A thumb at the top of a pipette must push a ring near its foot down by 9 mm, with up to 40 N. Heights run from the ring's top face at rest. The handle's flat side lies 10.6 mm from the axis. A slot in it, 5.4 mm wide, runs from 9 mm below the datum to 3 mm above, and through it the ring can be reached at 4.5 to 8.75 mm from the axis. Above the face is a channel 10.8 mm wide under a cover, 5.0 mm high at the foot and 5.7 mm at its open end, 75.5 mm up. Between 5.8 and 32 mm, fixed gears and a plunger up to 7.4 mm wide stand 3.5 mm off the face. A 3.5 mm return spring, 26 mm long when fitted, stands on a post at 42.5 mm, centred 1.9 mm off the face. The part shows the range's blue; make 20,000 a year.

One acetal moulding joins thumb pad, slide and foot; acetal slides on the handle without grease. The slide is 10.4 mm wide, with 0.2 mm of play each side. Its foot, 5 mm wide and 3 mm long, goes through the slot to the ring. In a slot 12 mm long it has exactly 9 mm of travel, so the slot's ends are both stops.

A channel 8 mm wide and 3.75 mm deep on the underside passes over the gears. That leaves about 18 mm² of section to carry the push. A narrower trough above it holds the spring and ends in its seat.

The pad is 19.6 mm wide at the face and tapers as it stands out 17.6 mm for the thumb. It is cored from the handle's side to leave walls of about 1.5 mm at its root. Its lower edge stays 2 mm above the cover at full travel.

CAD program (FreeCAD, mm):

```python
"""Ejector button.

x runs up the pipette; the ring's top face at rest, the brief's datum, is at x = FOOT_X = 127.5.
The pipette's axis is y = z = 0, and the handle's flat side faces -y.
"""

import math

import FreeCAD as App
import Part
from FreeCAD import Vector

DRAFT = 0.6
EJECT = 9
ADAPTER_TOP_X = 114
COLLAR_X, COLLAR_T = ADAPTER_TOP_X + EJECT + 0.5, 2
FOOT_X, FOOT_T, FOOT_W = COLLAR_X + 2 * COLLAR_T, 3, 5
SLIDE_Z = 5.2
SLIDE_FLOOR = -14.45
POST_X = 170
SLIDE_SEAT_X = 196
PAD = [(-10.7, 217.2, 5.8, 19.6), (-18, 217, 5.4, 16.4), (-24, 216.8, 4.6, 13), (-27, 216.7, 3.6, 9.6), (-28.3, 216.7, 1.6, 5.4)]  # y, x, thick, wide
FACE_Y = -10.6


def block(plane, u0, u1, high, deep, v=0, taper=DRAFT):
    """A rectangular pad or pocket from u0 to u1."""
    inset = deep * math.tan(math.radians(taper))
    wedge = Part.makeWedge(u0, 0, -high / 2, -high / 2 + inset, u0 + inset,
                           u1, deep, high / 2, high / 2 - inset, u1 - inset)
    wedge.Placement = plane
    wedge.translate(Vector(0, 0, v))
    return wedge


def pad(plane, u, v, wide, high, deep, taper=DRAFT):
    """The same, about its middle."""
    return block(plane, u - wide / 2, u + wide / 2, high, deep, v, taper)


def outward(y):
    return App.Placement(Vector(0, y, 0), App.Rotation(Vector(1, 0, 0), 180))


def inward(y):
    return App.Placement(Vector(0, y, 0), App.Rotation())


def rounded_rectangle(y, x, thick, wide, radius):
    """A wire across y, centred on x and z = 0."""
    arcs = []
    for i, (sx, sz) in enumerate([(1, 1), (-1, 1), (-1, -1), (1, -1)]):
        centre = Vector(x + sx * (thick / 2 - radius), y, sz * (wide / 2 - radius))
        arcs.append([
            centre + Vector(math.cos(math.radians(a)), 0, math.sin(math.radians(a))) * radius
            for a in (90 * i, 90 * i + 45, 90 * i + 90)
        ])
    edges = []
    for arc, following in zip(arcs, arcs[1:] + arcs[:1]):
        edges.append(Part.Arc(*arc).toShape())
        edges.append(Part.LineSegment(arc[2], following[0]).toShape())
    return Part.Wire(edges)


rim, top = FACE_Y - 0.1, PAD[0][1]
button = block(outward(rim), FOOT_X, top, 2 * SLIDE_Z, 6)
z = SLIDE_Z + 1
side_view = Part.Face(Part.makePolygon([
    Vector(FOOT_X - 1, rim, -z),
    Vector(FOOT_X - 1, -15.3, -z),
    Vector(top, -16.05, -z),
    Vector(top, rim, -z),
    Vector(FOOT_X - 1, rim, -z),
]))
button = button.common(side_view.extrude(Vector(0, 0, 2 * z)))
sections = [rounded_rectangle(y, x, thick, wide, 0.42 * thick) for y, x, thick, wide in PAD]
button = button.fuse(Part.makeLoft(sections, True, False, False, 8))

# Channel over the pinions, trough and seat for the spring, core of the pad, foot
deep = rim - SLIDE_FLOOR
pockets = [
    block(outward(rim), FOOT_X + FOOT_T, POST_X + 2, 8, deep),
    block(outward(rim), POST_X, SLIDE_SEAT_X + 0.02, 3.9, deep),
]
for side in (1, -1):
    pockets.append(block(outward(rim), POST_X, SLIDE_SEAT_X, 1.15, deep, v=side * 3.425))
    pockets.append(block(outward(rim), SLIDE_SEAT_X + 1.5, top - 3, 2.3, deep, v=side * 2.15))
for wide, deep in ((15, 5), (10, 14.5)):
    pockets.append(pad(outward(rim), top - 0.2, 0, 2.8, wide, deep, taper=3))
for pocket in pockets:
    button = button.cut(pocket)
button = button.fuse(block(inward(rim), FOOT_X, FOOT_X + FOOT_T, FOOT_W, 4.8))

result = button.removeSplitter()
Part.show(result)
```
